This cap closes the rear of a submerged motor pod, holds the shaft's bearing and seal, and centres the motor. Depth is 3 m, so 30 kPa. Speed is 2,800 rpm.

Datum: the housing's end face and the shaft's axis; plus is outward. The housing has a register of 65.5 mm, 4.5 deep, and four 4.5 mm bolt holes at ±29.5, ±29.5 in a 93 mm flange. An O-ring 68 × 2.5 seals on the face. The motor's steel can is 58.0 mm inside and starts at −4. The ball bearing, 10 × 22 × 6, sits from −12.1 to −6.1; it slides, and a wave washer of 1.2 mm behind it pushes it inward with 30 N. The shaft seal is 8 × 19 × 7. A grille stands at +15, and water must flow in front of it.

One per cleaner, 20,000 a year.

Bearing, register and motor can must share one axis, which a mould alone won't give. The cap is moulded in PBT with 30 % glass, which takes up little water. Then bearing seat, spigot and can pilot are turned in one chucking, from 0.3 mm of stock per side.

The plate is only 3.6 mm thick, which leaves the water over 11 mm before the grille. The hub carries the depth inward instead. It has an 18.96 mm seat for the seal, a web of 1.5 mm, and a 22.03 mm seat in which the bearing can slide under the washer.

The spigot is 65.4 mm across and ends at −3.7, just short of the can. Inside it a ring of 57.9 mm reaches to −7 and enters the can by 3 mm.

The O-ring's groove is 1.95 mm deep, so the 2.5 mm cord is squeezed by a fifth. It lies inside the bolts, whose holes therefore need no seals. Water presses the cap on with about 109 N.

The model, in build123d:

```python
"""Rear cap."""

import math
from build123d import *

FLANGE_R = 46.5
CAP_T = 3.6
SEAL_D, SEAL_W = 19, 7  # lip seal 8 x 19 x 7
BEARING_D, BEARING_W, BEARING_DEPTH, WAVE_H = 22, 6, 4.9, 1.2  # 6900 bearing, wave washer
RING_D, RING_CORD = 68, 2.5  # O-ring
SPIGOT_D = 65.4
SPIGOT_L = 3.7
BEARING_SEAT_D, CAN_PILOT_D, CAN_PILOT_L = 22.03, 57.9, 7  # the cap slides over the bearing, and the wave washer presses the rotor inward
BOLTS = [(sx * 29.5, sy * 29.5) for sx in (-1, 1) for sy in (-1, 1)]
CUT = Mode.SUBTRACT


def outline(corners, z=0.0):
    """A closed wire through corners (x, y), each rounded if it has a radius."""
    edges, ends = [], []
    for k, (x, y, *radius) in enumerate(corners):
        here = Vector(x, y, z)
        back, ahead = ((Vector(*corners[j % len(corners)][:2], z) - here).normalized() for j in (k - 1, k + 1))
        half = math.acos(max(-1, min(1, back.dot(ahead)))) / 2
        run = radius[0] / math.tan(half) if radius else 0
        middle = here + (back + ahead).normalized() * (radius[0] / math.sin(half) - radius[0]) if radius else None
        ends.append((here + back * run, middle, here + ahead * run))
    for (start, middle, end), following in zip(ends, ends[1:] + ends[:1]):
        if middle is not None:
            edges.append(Edge.make_three_point_arc(start, middle, end))
        if (following[0] - end).length > 1e-6:
            edges.append(Edge.make_line(end, following[0]))
    return Wire(edges)


def turned(profile, at=(0, 0), plane=Plane.XY):
    """The profile (r, z) revolved about an upright axis."""
    return Solid.revolve(Face(outline(profile)).moved(Plane.XZ.location), 360, Axis.Z).moved(plane.location * Pos(*at))


def cap_plate(stock):
    """stock: what the mould leaves on the bearing seat and the spigot, to be turned off."""
    groove, web, low = RING_D / 2 - 0.1, CAP_T - SEAL_W, -BEARING_DEPTH - WAVE_H - BEARING_W
    seal, seat, spigot = SEAL_D / 2 - 0.02, BEARING_SEAT_D / 2 - stock, SPIGOT_D / 2 + stock
    hub, inside = BEARING_D / 2 + 2.2, SPIGOT_D / 2 - 2
    with BuildPart() as cap:
        add(turned([(seal + 0.4, CAP_T), (seal, CAP_T - 0.8), (seal, web), (7.5, web), (7.5, -BEARING_DEPTH), (seat, -BEARING_DEPTH), (seat, low + 0.6), (seat + 0.4, low),
                    (hub, low), (hub + 0.2, 0), (inside - 0.1, 0), (inside, -SPIGOT_L), (spigot - 0.5, -SPIGOT_L), (spigot, 0.8 - SPIGOT_L), (spigot, 0), (groove, 0),
                    (groove, 0.78 * RING_CORD), (groove + 3.3, 0.78 * RING_CORD), (groove + 3.3, 0), (FLANGE_R, 0), (FLANGE_R - 0.05, CAP_T, 0.8)]))
        with BuildSketch():
            with Locations(*BOLTS):
                Circle(4.5 / 2)
        extrude(amount=CAP_T, mode=CUT)
    return cap.part


stock = 0.0

pilot, end = CAN_PILOT_D / 2, -CAN_PILOT_L
with BuildPart() as cap:
    add(cap_plate(stock))
    add(turned([(pilot - 2.1, 1), (pilot - 2, end), (pilot + stock - 0.5, end), (pilot + stock, end + 0.8), (pilot + stock, -SPIGOT_L - 0.1), (pilot + 0.5, -SPIGOT_L - 0.1),
                (pilot + 0.55, 1)]))  # centres the stator's can on the bearing

result = cap.part
```
